Two air cylinders push an ABS moulding sideways against this part while an end mill cuts from above. Five a year.

Datum: the deck's lower edge at the fixed side, 20.5 mm above the base plate. x runs toward the cylinders, in mm.
- Deck: 2.5 thick. Cover 1 of its edge at most, yet stop it lifting.
- Ribs: inner faces at y = ±35; side play 0.15 at most.
- Spine: x = 26.25 to 28.75, bottom 15 down.
- Legs: |y| = 22 to 26, from x = 33 at the deck to 37 at the bottom.
- Thrust: 376 N each at y = ±22.5, 1.7 up. With no moulding, the 10.5 wide rod tips run on to x = 9.5.
- Base plate: M5 screws from below at (16.5, ±24), reaching 8 in; 6 mm dowels at (3.5, -14) and (3.5, 20), standing 7.2; an M6 x 30 screw from above at (20.2, 1), its head's underside 10.5 above the plate.
- Mouldings may be laid up to 10 short.

The deck needs a stop, a rest and something to keep it down that covers at most 1 mm of its edge. An 8.5 mm wall stops it. A 22 mm lip in the wall's middle has a 30° undercut that reaches 0.6 mm over the deck, so the moulding enters on a slant. The wall stays plain on both sides of the lip, where the thrust arrives.

The block is 69.8 mm wide, 0.1 mm a side inside the ribs, and tapers on the seat's ends lead them on. A toe 15 mm below the seat carries the spine. It runs on between the legs, with its corners cut back to clear them, and ends in a 30° ramp that lifts a moulding laid short.

Two slots, 14 mm wide and 5.5 mm deep, let the tips run through when the nest is empty. One dowel hole is a slot across the thrust, so the pair never binds while both still take thrust. All of it is milled from 6061-T6, then tumbled.

CAD program (build123d, mm):

```python
"""Nest. The deck lies on the seat and the spine on the toe, the ribs straddle the ends, and the wall takes the thrust on both sides of its lip.

The origin is at the block's back and underside, so the brief's datum lies at x = 8.5, z = 20.5.
"""

import math
from build123d import *

INCH = 25.4
UP = (Align.CENTER, Align.CENTER, Align.MIN)
EDGE_BREAK = 0.3
M5 = (5, 0.8, 4.2)
M6_CLEAR = 6.6
MOUTH = 0.4  # a tapped mouth is countersunk this much beyond the thread, a side
DOWEL_D = 6
DOWEL_SLIP_D = DOWEL_D + 0.03
PART_WALL = 2.5
SPINE_DOWN = 15
RIB_T, RIB_Y = 2, (36, 79)
TOOLING_X, TOOLING_Y = -10, 1
GRID, GRID_COLUMNS, GRID_ROWS = INCH, 20, 7
HOLD_DOWN_COLUMNS = (7, 11)  # tapped holes in the plate under the base plate; the first takes the M6 screw through the nest
LOCATOR_COLUMNS = (6, 14)  # reamed holes in the same plate; they shape nothing in the nest
NEST_X = -102.2
NEST_L, NEST_WALL = 42, 8.5
RIB_PLAY = 0.1  # a side; the moulding's own scatter
NEST_W = 2 * (RIB_Y[0] - RIB_T / 2 - RIB_PLAY)
SEAT_H, SEAT_END = 20.5, 33.5
NEST_H, TOE_H = SEAT_H + PART_WALL, SEAT_H - SPINE_DOWN
TOE_L = 47  # the toe carries the spine, and reaches on between the legs
TOE_R, TOE_R_Y = 7.5, 24.5  # its corners clear the legs
RAMP_H, RAMP_ANGLE = 1.2, 30  # lifts a moulding that is laid short of the toe
TAPER_H, TAPER_ANGLE, TAPER_FROM, TAPER_R = 4, 30, 14, 1  # the seat's ends lead the ribs in
CATCH_W, CATCH_BACK, CATCH_H = 22, 4.5, 2.5  # the lip on the wall
CATCH_OVER, CATCH_PLAY, CATCH_ANGLE = 0.6, 0.1, 30  # its undercut keeps the deck down against the cutter's pull
UNDERCUT_D, UNDERCUT_L = 16, 29
UNDERCUT_X = NEST_WALL - (PART_WALL + CATCH_PLAY) * math.tan(math.radians(CATCH_ANGLE))
ROD_WAY_W, ROD_WAY_DEPTH, ROD_WAY_AT = 14, 5.5, 19  # clears the tips when the nest is empty
HEAD_WAY_W, HEAD_WAY_H = 12, 10.5  # for the head of the hold-down screw
NEST_SCREWS = [(25, -24), (25, 24)]
NEST_DOWELS = [(12, -14), (12, 20)]  # they also accept a nest turned half round, but the screws then miss their holes
NEST_TAP_DEPTH, NEST_DRILL_DEPTH, DOWEL_HOLE_DEPTH = 9.5, 12, 9
DOWEL_SLOT_L = 2
STRAP_COLUMNS = (3, 17)
AXIS_Y = 22.5


def grid_point(column, row):
    return (column - (GRID_COLUMNS - 1) / 2) * GRID, (row - (GRID_ROWS - 1) / 2) * GRID


STRAP_SCREWS, HOLD_DOWNS, LOCATORS = ([(TOOLING_X + grid_point(column, 0)[0], TOOLING_Y) for column in columns] for columns in (STRAP_COLUMNS, HOLD_DOWN_COLUMNS, LOCATOR_COLUMNS))
NEST_HOLD_DOWN = (HOLD_DOWNS[0][0] - NEST_X, TOOLING_Y)


def half_section(*points):
    """Half section of a round piece about Z, from (radius, z) corners."""
    with BuildSketch(Plane.XZ) as section:
        Polygon(*points, align=None)
    return section.sketch


def drilled(d, depth, point=118):
    """Half section of a drilled blind hole that runs along +Z from z = 0."""
    return half_section((0, 0), (d / 2, 0), (d / 2, depth), (0, depth + d / 2 / math.tan(math.radians(point / 2))))


def blind_hole(d, depth, tap=None, tap_depth=0):
    """A blind hole along +Z with its countersunk mouth, to be subtracted."""
    mouth = (tap or d) / 2
    with BuildPart() as hole:
        revolve(drilled(d, depth), Axis.Z)
        Cone(mouth + MOUTH, mouth, MOUTH, align=UP)
        if tap:
            Cylinder(tap / 2, tap_depth, align=UP)
    return hole.part


def lean(height, angle):
    """How far a face that stands at this angle to the upright moves aside over this height."""
    return height * math.tan(math.radians(angle))


def sloped_slot(length, bottom_r, top_r, height):
    """A slot along X with round ends and sloping sides, from z = 0 up, to be subtracted."""
    with BuildPart() as slot:
        with BuildSketch(Plane.YZ):
            Polygon((-bottom_r, 0), (bottom_r, 0), (top_r, height), (-top_r, height), align=None)
        extrude(amount=length / 2, both=True)
        with Locations((-length / 2, 0), (length / 2, 0)):
            Cone(bottom_r, top_r, height, align=UP)
    return slot.part


screw_hole, dowel_hole = blind_hole(M5[2], NEST_DRILL_DEPTH, M5[0], NEST_TAP_DEPTH), blind_hole(DOWEL_SLIP_D, DOWEL_HOLE_DEPTH)
top, nose = NEST_H + CATCH_H, NEST_WALL + CATCH_OVER
undercut = sloped_slot(UNDERCUT_L, UNDERCUT_D / 2, UNDERCUT_D / 2 - lean(top - SEAT_H, CATCH_ANGLE), top - SEAT_H)
taper = sloped_slot(NEST_L - TAPER_FROM, TAPER_R, TAPER_R + lean(TAPER_H, TAPER_ANGLE), TAPER_H)
with BuildPart() as nest:
    with BuildSketch(Plane.XZ):
        Polygon((0, 0), (TOE_L, 0), (TOE_L, TOE_H - RAMP_H), (TOE_L - lean(RAMP_H, 90 - RAMP_ANGLE), TOE_H), (SEAT_END, TOE_H), (SEAT_END, SEAT_H),
                (NEST_WALL, SEAT_H), (NEST_WALL, NEST_H), (0, NEST_H), align=None)
    extrude(amount=NEST_W / 2, both=True)
    with BuildSketch():
        with Locations(*[(NEST_L + TOE_R, side * (TOE_R_Y + NEST_W / 2)) for side in (-1, 1)]):
            SlotCenterToCenter(NEST_W, 2 * TOE_R, rotation=90)
    extrude(amount=TOE_H, mode=Mode.SUBTRACT)
    chamfer([edge for edge in nest.edges().group_by(Axis.Z)[-1] if edge.center().X < NEST_WALL - EDGE_BREAK], EDGE_BREAK)
    with BuildSketch(Plane.XZ):
        Polygon((CATCH_BACK, SEAT_H), (nose, SEAT_H), (nose, top - lean(CATCH_OVER, 90 - TAPER_ANGLE)), (NEST_WALL, top), (CATCH_BACK, top), align=None)
    extrude(amount=CATCH_W / 2, both=True)
    with Locations(Location((UNDERCUT_X + UNDERCUT_D / 2, 0, SEAT_H), (0, 0, 90))):
        add(undercut, mode=Mode.SUBTRACT)
    with Locations(*[((TAPER_FROM + NEST_L) / 2, side * (NEST_W / 2 + TAPER_R), SEAT_H - TAPER_H) for side in (-1, 1)]):
        add(taper, mode=Mode.SUBTRACT)
    with BuildSketch(Plane.XY.offset(SEAT_H)):
        with Locations((NEST_L, -AXIS_Y), (NEST_L, AXIS_Y)):
            SlotCenterToCenter(2 * (NEST_L - ROD_WAY_AT), ROD_WAY_W)
    extrude(amount=-ROD_WAY_DEPTH, mode=Mode.SUBTRACT)
    with BuildSketch(Plane.XY.offset(SEAT_H)):
        with Locations((NEST_L, NEST_HOLD_DOWN[1])):
            SlotCenterToCenter(2 * (NEST_L - NEST_HOLD_DOWN[0]), HEAD_WAY_W)
    extrude(amount=HEAD_WAY_H - SEAT_H, mode=Mode.SUBTRACT)
    with Locations((*NEST_HOLD_DOWN, HEAD_WAY_H)):
        Hole(M6_CLEAR / 2, HEAD_WAY_H)
    with Locations(*NEST_SCREWS):
        add(screw_hole, mode=Mode.SUBTRACT)
    with Locations(NEST_DOWELS[0]):
        add(dowel_hole, mode=Mode.SUBTRACT)
    with BuildSketch():
        with Locations(NEST_DOWELS[1]):
            SlotCenterToCenter(DOWEL_SLOT_L, DOWEL_SLIP_D, rotation=90)
    extrude(amount=DOWEL_HOLE_DEPTH, mode=Mode.SUBTRACT)

result = nest.part
```
